Sixteen screw wells open into the payload face of a positioning stage, and each needs closing against chips once its screw is tight. That makes 12,800 pieces a year. At its mouth a well is 8 mm across and 2.1 mm deep, with a 0.4 mm chamfer, and below that it narrows to 6.2 mm. A customer's plate is bolted flat onto the face, so nothing may stand above it. The piece is pushed in by hand, with no other load.

With 12,800 a year of something this small, moulding in PA6 is the obvious way, and the fit has to forgive the scatter of moulded parts.

The disc is 2 mm thick. Resting on the step where the well narrows, it finishes 0.1 mm below the face, so the customer's plate never touches it. The body is 7.9 mm across, 0.1 mm under its hole, because a body that fills the hole is too much for a push by hand. At 8.08 mm, 1% over, even moist PA6, at 1,000 MPa, presses on the wall with about 17 MPa over 33 mm², or 550 N. At a friction of 0.3 that takes some 160 N, where a thumb gives about 100 N. So only the four small ribs, whose crests measure 8.3 mm, crush as the plug goes in: 3 mm² at 80 MPa, the strength of dry PA6, is 240 N on the wall and some 70 N of push. Eight ribs would take twice that.

The ribs stop 0.4 mm below the visible top, so what shows is a clean circle. At the other end the edge is chamfered to 7.2 mm to find the hole, still wider than the 6.2 mm well, and the plug cannot drop through.

CAD program (CadQuery, mm):

```python
"""Pad plug."""

import cadquery as cq

LEAD_IN = 0.4  # chamfer at the plug's tip, and the length without ribs at its top
PLUG_D = 8
PLUG_T = 2
PLUG_PLAY = 0.1  # the body's room in its hole, so that only the ribs crush
CRUSH_R, CRUSH_FIT = 0.4, 0.3  # radius and oversize of the ribs, which outlast the mould's scatter
PLUG_RIBS = 4


def ribbed_peg(d, length, ribs, plain=0):
    """Goes tip first (z = 0) into a hole of d, which crushes its ribs; the last of it stays plain."""
    crest, tip = (d + CRUSH_FIT) / 2, d / 2 - LEAD_IN
    crush_ribs = (
        cq.Workplane("XY")
        .polarArray(crest - CRUSH_R, 0, 360, ribs)
        .circle(CRUSH_R)
        .extrude(length - plain)
    )
    return (
        cq.Workplane("XY")
        .circle((d - PLUG_PLAY) / 2)
        .extrude(length)
        .union(crush_ribs)
        .intersect(cq.Workplane(obj=cq.Solid.makeCone(tip, tip + length, length)))
    )


result = ribbed_peg(PLUG_D, PLUG_T, PLUG_RIBS, LEAD_IN)
```
